In a small lit ornament, a 20 mm coin cell wrapped in polyethylene-coated cloth tape has to sit firmly on a rubber back. This part joins the two.

- Datum: the cell's centre. The back below is flat across for 9.7 mm to the left and 7.7 mm to the right. Lengthwise it is hollow, at a radius of about 236 mm.
- Two LED leads run lengthwise under the cell and raise the tape in ridges 0.5 mm high. They lie between 4.5 mm left and 2.5 mm right of the centre, and end 5 mm behind it. They make contact only by being pressed on the cell, and this part should help.
- The wrapped cell must stay on at a pull of 5 N, yet staff peel it off by hand to renew the battery.
- Keep the cell low: 2 mm at most between tape and back.
- Dry rooms, 10 to 30 °C.
- 300 a year, plus spares.

Something soft and sticky on both faces answers all of this at once, so the pad is double-sided foam tape with a rubber-based adhesive, which takes to polyethylene and to degreased rubber.

It is 1 mm thick. The 0.5 mm ridges sink in halfway, and the foam pushes back and presses the leads on the cell. The hollow of the back is only 9² / (2 x 236) = 0.17 mm over the pad's length, which the foam also takes up.

The outline is 18 x 14 mm. It covers both leads to their ends and stays on the flat of the back, with 0.7 mm to spare on the right. Corners of 3 mm radius keep it practically under the round cell. The area is 244 mm², so at an estimated 0.1 MPa it holds 24 N, to be tested. Lifted from one edge it still peels.

A flat outline is laser-cut on its liner, with no cutting die to pay for.

CAD program (FreeCAD, mm):

```python
"""Pad."""

import FreeCAD as App
import Part
from FreeCAD import Vector

PAD_L = 18
PAD_W = 14
PAD_T = 1
PAD_R = 3

pad = Part.makeBox(PAD_L, PAD_W, PAD_T, Vector(-PAD_L / 2, -PAD_W / 2, 0))
corners = [
    e
    for e in pad.Edges
    if e.BoundBox.ZLength > PAD_T / 2
]
pad = pad.makeFillet(PAD_R, corners)

result = pad
Part.show(result)
```
